Three grippers, 120° apart, ride on a slewing ring, and this part carries them. The ring's flat top supports out to 156 mm radius. It has eight M8 threads on a 290 mm circle, the first at 22.5°, and two 8 mm dowels on the same circle at 0° and 180°, standing 12 mm proud. The grippers point to 30°, 150° and 270°. Each stands on two feet 16 mm thick, 136 mm apart, from 161 mm radius outward, with M8 screws at 173 and 201 mm, and carries 50 kg at 399 mm. A valve box before each gripper needs M5 threads 128 mm apart at 110 mm. A slip ring of 78 mm diameter is put in from above; its arm, 14 mm wide, is held by an M4 screw at 58 mm, 0°. Ten are made yearly.

Everything here turns and is lifted, so I choose aluminium 6061: a 460 mm disc, 15 mm thick, laser-cut from tooling plate that is flat as bought.

Each gripper gets a seat 1 mm deep and 152.2 mm wide. Its two feet measure 152 mm over their outsides, so the seat's walls set its direction and the screws only hold it. Outside the ring, 490 N × 243 mm plus the gripper's own weight makes about 130 N m; on 152 × 14 mm that is 26 MPa.

One dowel sits in a round hole and places the plate. The other sits in a slot and only fixes the angle, so small errors in distance do not jam it.

The 90 mm bore lets the slip ring pass from above. Its arm lies in a groove 7 mm deep, which keeps the M4 head below the surface. The ring's M8 screws are counterbored. Seats, groove and holes are cut after the outline.

The model, in CadQuery:

```python
"""Turning plate. z = 0 is its upper face; it lies on the ring's flat top at z = -15."""

import cadquery as cq

SIDES = (-1, 1)


def both(*sizes):
    return [side * size for size in sizes for side in SIDES]


CLEAR = {3: 3.4, 4: 4.5, 5: 5.5, 6: 6.6, 8: 9, 10: 11, 12: 13.5, 16: 17.5}
SINK_D = {3: 6.5, 4: 8, 5: 10, 6: 11, 8: 15, 10: 18, 12: 20}
SINK = {3: 3.5, 4: 4.5, 5: 5.5, 6: 6.5, 8: 9, 10: 11, 12: 13}
RUN = 0.1
SEAT_STEP = 1
EAR = 9
OUTER_BOLTS = (290, 8, 22.5)
RING_DOWELS = (290, 2, 0)
TORQUE_ARM, TORQUE_ARM_SINK = (58, 14, 1.5), 7
PLATE_D, PLATE_T, PLATE_BORE, DOWEL_SLOT = 460, 15, 90, (12, 8)
GRIPPERS = 3
GRIP_SEAT_Y = 153
FLANK_X = 68
FLANK_T = 16
FLANK_BOLT_YS = (173, 201)
VALVE, VALVE_Y = (110, 56, 36), 110

STATIONS = [180 + 360 * k / GRIPPERS for k in range(GRIPPERS)]  # front, right, left
FLANK_BOLTS = [(x, y) for x in both(FLANK_X) for y in FLANK_BOLT_YS]
VALVE_BOLTS = [(x, VALVE_Y) for x in both(VALVE[0] / 2 + EAR)]

plate = cq.Workplane("XY").circle(PLATE_D / 2).extrude(-PLATE_T)

# each seat takes a gripper's two flanks between its walls
station = (
    cq.Workplane("XY")
    .pushPoints([(0, GRIP_SEAT_Y + PLATE_D / 4)])
    .rect(2 * (FLANK_X + RUN) + FLANK_T, PLATE_D / 2)
    .extrude(-SEAT_STEP)
    .edges("|Z")
    .fillet(7)
)
flank_holes = cq.Workplane("XY").pushPoints(FLANK_BOLTS).circle(8 / 2).extrude(-PLATE_T)
valve_holes = cq.Workplane("XY").pushPoints(VALVE_BOLTS).circle(5 / 2).extrude(-PLATE_T)
for angle in STATIONS:
    for tool in (station, flank_holes, valve_holes):
        plate = plate.cut(tool.rotate((0, 0, 0), (0, 0, 1), angle))

plate = (
    plate
    # the slip ring's torque arm
    .pushPoints([(TORQUE_ARM[0] / 2, 0)])
    .slot2D(TORQUE_ARM[0] + TORQUE_ARM[1] + 4, TORQUE_ARM[1] + 4)
    .cutBlind(-TORQUE_ARM_SINK)
    .pushPoints([(TORQUE_ARM[0], 0)])
    .hole(4)
    .pushPoints([(0, 0)])
    .hole(PLATE_BORE)
    .polarArray(OUTER_BOLTS[0] / 2, OUTER_BOLTS[2], 360, OUTER_BOLTS[1])
    .cboreHole(CLEAR[8], SINK_D[8], SINK[8])
    # one dowel places the plate, the other clocks it
    .pushPoints([(RING_DOWELS[0] / 2, 0)])
    .hole(DOWEL_SLOT[1])
    .pushPoints([(-RING_DOWELS[0] / 2, 0)])
    .slot2D(*DOWEL_SLOT)
    .cutBlind(-PLATE_T)
)

result = plate
```
